A drone's 20 L liquid tank is weighed by three load cells. Each presses up on the tank through a small button, and needs a seat on the tank's underside.

- Tank: blow-moulded HDPE, with its underside 2.5 mm above the button's crown. The underside slopes 1.2° there. Over the two rear cells it is flat only to 3.3 mm outboard of the button's axis, then rounds upward with a 14 mm radius.
- Button: 10 mm across. Its crown has a 3 mm flat and falls 0.3 mm toward the edge.
- The cell's arm lies 7.5 mm below the crown. A higher step starts 12 mm from the button's axis. Neither may be touched.
- Full, the tank set weighs 223 N. The front cell carries about half.
- The seat keeps the tank from wandering sideways, but mustn't pinch the button, or the reading is false.
- The tank lifts straight off for cleaning.
- Pesticide and water run over it.
- 60,000 a year.

The seat has to become part of the tank without a leak path, so I mould it in the same HDPE and weld it on. A hole and a screw in a blow-moulded floor would be a leak waiting to start.

It is a plain round cup, 18 mm across and 8 mm high. The top face gives the weld its area: all of it at the front, and at the rear too with the tighter tank edge that I ask for below. The 2.5 mm floor fills the space above the button. The skirt reaches 5.5 mm below the crown, which leaves 2 mm to the cell's arm, and its 9 mm radius stays 3 mm from the step.

Inside, the cup is 12 mm wide at the floor. The 10 mm button has 1 mm all round, so it carries weight without being pinched, yet the tank can't wander further. The mouth is chamfered and slightly wider, to find the button when the tank is lowered.

At the front, 111 N on the whole 3 mm flat would be about 16 MPa. But the cup leans 1.2° with the tank, so its floor meets the flat at one edge first, and the pressure there starts well above that. The floor will bed in until more of the crown bears. That creep is to be tested.

The rear cups don't sit fully on the tank as drawn, with its 14 mm edge. They reach 5.7 mm past its flat, where the tank has curved up to 1.2 mm away, and about a quarter of the weld is missing. The weight presses the joint shut, so the rest of the weld will hold, but pesticide would collect in the gap. I therefore ask the tank's designer, before the tank's mould is made, for a 7 mm radius on the lower edge over the rear cells, with the side wall left where it is. That carries the flat out by about 7 mm, to just over 10 mm from the button's axis, and the cup needs 9 mm. One cup then serves all three cells. The model below is of the cup alone, so this change to the tank isn't in it.

The part in FreeCAD (millimetres):

```python
"""Tank cup. z is 0 on the top face, which is welded to the tank 2.5 above the button's crown; the mouth is downward."""

from math import tan

import FreeCAD as App
import Part
from FreeCAD import Vector

BUTTON_D = 10
CUP_D = 18
CUP_FLOOR = 2.5
CUP_H = 8
Z = Vector(0, 0, 1)


def turned(points):
    """Revolves a half section of points in the XZ plane."""
    face = Part.Face(Part.makePolygon(points + points[:1]))
    return face.revolve(Vector(0, 0, 0), Z, 360)


# The chamfer inside the mouth ends where a 0.8 radius would touch the two sides.
mouth = Vector(BUTTON_D / 2 + 1.2, 0, -CUP_H)
floor = Vector(BUTTON_D / 2 + 1, 0, -CUP_FLOOR)
wall = (floor - mouth).normalize()
reach = 0.8 * tan(wall.getAngle(Vector(-1, 0, 0)) / 2)

cup = turned([
    Vector(0, 0, 0),
    Vector(CUP_D / 2, 0, 0),
    Vector(CUP_D / 2 - 0.3, 0, -CUP_H),
    mouth + Vector(reach, 0, 0),
    mouth + wall * reach,
    floor,
    Vector(0, 0, -CUP_FLOOR),
])

result = cup
Part.show(result)
```
